This shaft carries the rotor in our robot's large joints; 4,500 a year. Zero is the joint's centre, minus is the output side, all in mm.

- Seals: bore 25 from −76 to −72, bore 30 from −46.5 to −42.5.
- Gear cam: bore 25, −69 to −57, 3 mm key; thrust 170 N both ways.
- Ball bearings 30 × 42 × 7, starting at −40 and 23.84. The front one takes the thrust.
- Magnet ring: bore 40, −15 to 14.
- Brake clutch: bore 25, 30.84 to 42.16. Its spring pushes rearward, and its two steel plates must turn with the shaft.
- Encoder ring: bore 25, from 48.1 to the rear end at 51.3.
- Inside that end: a bearing 21 across, 4 wide.

A 15.9 tube passes through the shaft. A disc that doesn't spin with the shaft lies at −76.8. Peak torque is 2.4 N·m, speed 3,025 rpm.

Torque hardly matters: 2.4 N·m gives about 1 MPa of shear in a 25 mm shaft with a 17 mm bore. Fits and the order of assembly shape this part.

The diameters rise from both ends, 25, 30 and 32.6, and at the rear 40, to a 42 mm collar in the middle, so every ring slides on from its own side. The collar stops the magnet ring. The front bearing is held between the 32.6 shoulder and a snap ring groove, and the cam between the 30 mm step and a circlip groove. Thrust therefore passes through steel, without glue. A second circlip groove holds the clutch against its spring, and a flat 1 mm deep drives its plates.

The 17 mm bore clears the tube by 0.56 all round. The thinnest wall, 1.0 mm, is where the flat passes over the bearing seat inside the rear end.

C45 is turned and drilled from both ends, the two seal tracks are induction hardened, then tracks, journals, cam seat and magnet seat are ground.

The hardening is for the seals. At 3,025 rpm their lips rub at 4.0 m/s on the 25 mm track and 4.8 m/s on the 30 mm one, where soft C45 wears a groove and a turned surface pumps grease out. Both tracks, −76 to −72 and −46.5 to −42.5, are therefore hardened to at least 55 HRC, 1 mm deep, and then plunge ground to Ra 0.2 to 0.8 µm, which leaves no spiral. Under the 25 mm track, 3 mm of the 4 mm wall stays soft and tough. Grinding comes last, so it also takes out what the heat warps.

CAD program (FreeCAD, mm):

```python
"""Large rotor shaft."""

import math
import FreeCAD as App
import Part
from FreeCAD import Vector

PRESS = 0.012  # on the diameter; upper limit of the ground journals, for bearings with C3 clearance
RETAIN = 0.02  # bearing rings set in retaining compound
FLOAT = 0.5  # each way, for the inner ring of the wire tube's bearing
LEAD = 0.4  # lead-in chamfer
CIRCLIP_T, CIRCLIP_GROOVE = 1.2, 23.9  # DIN 471
SNAP_RING_T, SNAP_RING_GROOVE = 1.2 + 0.3, 29.2  # type SW, without lugs

face, hub = -79.5, 9
gear_spline, gear_bearing, gear_brim, gear_cam = 10, 19.5, 3.5, 12
motor_at, motor_stack, motor_bore = -13, 25, 20
shaft_end, shaft_journal, shaft_bore = 25, 30, 17
key_width, key_length, key_depth = 3, 10, 1.8
shaft_flat = 1
bearing_t, carrier, nose_seal_t = 7, 6, 4
tube_bearing_d, tube_bearing_t = 21, 4
deck, rear_t, posts_lower = 30, 8, 20
spring_height, solenoid_high = 6, 15
BRAKE_T, BRAKE_LINING, BRAKE_PLATE, BRAKE_FLOOR = 1.9, 0.8, 0.91, 2
ENCODER_GAP, ENCODER_T, ENCODER_HUB = 1.3, 1.7, 3.2  # gap: under the board

# the stack along the module's axis, from the output face to the cap
spline = face + hub
seat = spline + gear_spline + 1 + gear_bearing + gear_brim + carrier
cam = spline + 1.5
key_at = cam + gear_cam / 2
nose = spline - 1.5 - nose_seal_t - 0.3
front_bearing = seat - 2.5 - bearing_t
snap_ring = front_bearing - SNAP_RING_T
stator_top = motor_at + motor_stack
pin = deck + BRAKE_FLOOR + solenoid_high / 2
wheel = pin - BRAKE_T / 2
plates = (wheel - BRAKE_LINING - BRAKE_PLATE, wheel + BRAKE_T + BRAKE_LINING)
wheel_clip = plates[1] + BRAKE_PLATE
spring = plates[0] - spring_height
rear_bearing = spring - bearing_t
board_at = deck + rear_t + posts_lower
tail = board_at - ENCODER_GAP - ENCODER_T - ENCODER_HUB - FLOAT
flat_from = plates[0] - 1.5


def chamfered(points):
    """A closed outline of (r, z) corners; a third number chamfers its corner."""
    out = []
    for k, (r, z, *size) in enumerate(points):
        for other in (points[k - 1], points[(k + 1) % len(points)]) if size else ():
            share = size[0] / math.hypot(other[0] - r, other[1] - z)
            out.append((r + (other[0] - r) * share, z + (other[1] - z) * share))
        if not size:
            out.append((r, z))
    return out


def half_section(points):
    corners = [Vector(r, 0, z) for r, z in chamfered(points)]
    return Part.Face(Part.makePolygon(corners + corners[:1]))


def rotor_shaft_profile():
    """The brake's circlip bears on the outer flank of its groove, where the clutch spring pushes it."""
    end, journal, hub = shaft_end / 2 - 0.01, shaft_journal / 2 + PRESS / 2, motor_bore - 0.015
    shoulder, groove, wide, flank = shaft_journal / 2 + 1.3, CIRCLIP_GROOVE / 2, CIRCLIP_T + 0.1, wheel_clip + CIRCLIP_T
    front, rear, seat, snap = front_bearing + bearing_t, rear_bearing, tube_bearing_d / 2 + RETAIN / 2, SNAP_RING_GROOVE / 2
    return [(shaft_bore / 2, nose), (end, nose, LEAD), (end, cam - wide), (groove, cam - wide), (groove, cam), (end, cam), (end, cam + gear_cam),
            (journal, cam + gear_cam, 0.3), (journal, snap_ring), (snap, snap_ring), (snap, front_bearing + 0.1), (journal, front_bearing + 0.1),
            (journal, front), (shoulder, front), (shoulder, motor_at - 4), (hub + 1, motor_at - 4), (hub + 1, motor_at - 2), (hub, motor_at - 2),
            (hub, stator_top + 2, LEAD), (shoulder, stator_top + 2), (shoulder, rear), (journal, rear), (journal, spring, 0.3), (end, spring), (end, flank - wide),
            (groove, flank - wide), (groove, flank), (end, flank), (end, tail, 0.3), (seat, tail, 0.3), (seat, tail - tube_bearing_t),
            (shaft_bore / 2, tail - tube_bearing_t, LEAD)]


def keyway():
    x, r = shaft_end / 2 - key_depth, key_width / 2
    low, high = key_at - key_length / 2, key_at + key_length / 2
    outline = Part.Wire([
        Part.LineSegment(Vector(x, r, low + r), Vector(x, r, high - r)).toShape(),
        Part.Arc(Vector(x, r, high - r), Vector(x, 0, high), Vector(x, -r, high - r)).toShape(),
        Part.LineSegment(Vector(x, -r, high - r), Vector(x, -r, low + r)).toShape(),
        Part.Arc(Vector(x, -r, low + r), Vector(x, 0, low), Vector(x, r, low + r)).toShape(),
    ])
    return Part.Face(outline).extrude(Vector(key_width, 0, 0))


# Seal tracks, z -76 to -72 and -46.5 to -42.5: induction hardened 1 mm deep to at least 55 HRC, then plunge ground to Ra 0.2 to 0.8
shaft = half_section(rotor_shaft_profile()).revolve(Vector(0, 0, 0), Vector(0, 0, 1), 360)
shaft = shaft.cut(keyway())
# the flat that drives the clutch plates
flat = Part.makeBox(shaft_flat, shaft_end, tail - flat_from, Vector(shaft_end / 2 - shaft_flat, -shaft_end / 2, flat_from))
shaft = shaft.cut(flat).removeSplitter()

result = shaft
Part.show(result)
```
